Air for a laboratory freezer's condenser, up to 650 m³/h, enters through a grille low on the front, which the user pulls off by hand with no more than 40 N to rinse the filter behind it. It stands in an opening 383 mm wide and 328 mm high in the sheet-steel cover and seats on two upright steel flanges 14 mm behind the cover's front face, each covering 165 to 192 mm from the opening's centre line over the full height; between grille and flanges it holds a foam filter of 341 × 322 × 4 mm, backed by a steel frame of 338 × 318 × 1 mm that bears on the flanges. The floor in front is mopped, the room reaches 32 °C, and 2,000 grilles are made a year.

This part must pass the air, hold the filter and come off without tools. Twelve slots with ribs and bosses behind them suit injection moulding in ABS, with walls about 2.5 mm thick.

The grille is 380 × 326 mm and rests on the opening's lower edge. Each slot is 340 × 17 mm at the face, where fingertips can hook in to pull, and narrows to 12.7 mm between its upper lip and the blade, where 650 m³/h passes at 650 / 3,600 / (12 × 0.34 × 0.0127) = 3.5 m/s. The blade under each slot falls towards the outside, so drips run out. Every slot narrows inwards, so the two mould halves form it without slides.

The blades stop 5 mm short of the seat, which leaves room for the 4 mm filter and its 1 mm frame. Two upright ribs, 339.4 mm apart, pinch the 341 mm filter and close the blades' ends. Four bosses, 180 mm either side of the centre, take 6 × 3 mm magnets that land on the flanges. At about 9.5 N each they let go at 38 N, which is still to be tested.

CAD program (FreeCAD, mm):

```python
"""Grille, lying on its back: z = 0 is the seat on the flanges, z points out to the user and y up; x and y are from the grille's middle."""

import math

import FreeCAD as App
import Part
from FreeCAD import Vector

GRILLE = (380, 326, 14)
SLOTS = 12
SLOT_W = 340
LOUVRE_PITCH = 25
FILTER_T, FILTER_FRAME = 4, (SLOT_W - 2, GRILLE[1] - 8, 1)
GRILLE_FACE, LOUVRES = GRILLE[2] + 1.5, [LOUVRE_PITCH * (k - (SLOTS - 1) / 2) for k in range(SLOTS)]
MAGNETS = [(x, y) for x in (-180, 180) for y in (-145, 145)]


def outline(*corners):
    """A polygon."""
    points = [Vector(*c) for c in corners]
    return Part.Face(Part.makePolygon(points + points[:1]))


def turned(*profile):
    face = outline(*[(x, 0, z) for x, z in profile])
    return face.revolve(Vector(0, 0, 0), Vector(0, 0, 1), 360)


def along_x(length, *profile):
    """A prism centred on x = 0, from (y, z) corners."""
    return outline(*[(-length / 2, y, z) for y, z in profile]).extrude(Vector(length, 0, 0))


def along_y(length, *profile):
    """A prism centred on y = 0, from (x, z) corners."""
    return outline(*[(x, -length / 2, z) for x, z in profile]).extrude(Vector(0, length, 0))


def rounded_rectangle(w, h, r, z):
    arcs = []
    for k, (sx, sy) in enumerate(((1, 1), (-1, 1), (-1, -1), (1, -1))):
        centre = Vector(sx * (w / 2 - r), sy * (h / 2 - r), z)
        arcs.append(Part.makeCircle(r, centre, Vector(0, 0, 1), 90 * k, 90 * k + 90))
    edges = []
    for k in range(4):
        edges.append(Part.makeLine(arcs[k - 1].Vertexes[-1].Point, arcs[k].Vertexes[0].Point))
        edges.append(arcs[k])
    return Part.Wire(edges)


def tapered_block(w, h, r, height, taper):
    d = height * math.tan(math.radians(taper))
    bottom = rounded_rectangle(w, h, r, 0)
    top = rounded_rectangle(w - 2 * d, h - 2 * d, r - d, height)
    return Part.makeLoft([bottom, top], True, True)


def louvre_slot():
    low, high = FILTER_FRAME[2] + FILTER_T, GRILLE_FACE
    sides = along_x(GRILLE[0], (-5, low), (4.5, low), (5, high), (-12, high))
    x_low, x_high = (SLOT_W - 0.8) / 2, SLOT_W / 2
    ends = along_y(GRILLE[1], (-x_low, low), (x_low, low), (x_high, high), (-x_high, high))
    return sides.common(ends)


(w, h, _), face, back = GRILLE, GRILLE_FACE, FILTER_FRAME[2] + FILTER_T

grille = tapered_block(w, h, 3, face, 1)
grille = grille.makeFillet(1, [e for e in grille.Edges if e.CenterOfMass.z > face - 0.1])
grille = grille.cut(tapered_block(w - 5, h - 5, 1, face - 2.5, 1))

parts = []
for s in (-1, 1):  # ribs that close the blades' ends and hold the filter
    parts.append(along_y(h - 4, *[(s * (SLOT_W / 2 + x), z) for x, z in ((-0.3, 0), (1.5, 0), (1.8, face - 2.5), (-0.6, face - 2.5))]))
for y in LOUVRES:  # a sloping blade under each slot
    parts.append(along_x(SLOT_W, (y - 12, face), (y - 5, back), (y - 8, back), (y - 13.4, face - 2.5)))
post = turned((3.05, 0), (4.5, 0), (4.7, face - 2), (2.5, face - 2), (2.6, 3), (3.05, 3))
for x, y in MAGNETS:
    parts.append(post.translated(Vector(x, y, 0)))
grille = grille.multiFuse(parts).removeSplitter()

slot = louvre_slot()
grille = grille.cut([slot.translated(Vector(0, y, 0)) for y in LOUVRES])

result = grille.removeSplitter()
Part.show(result)
```
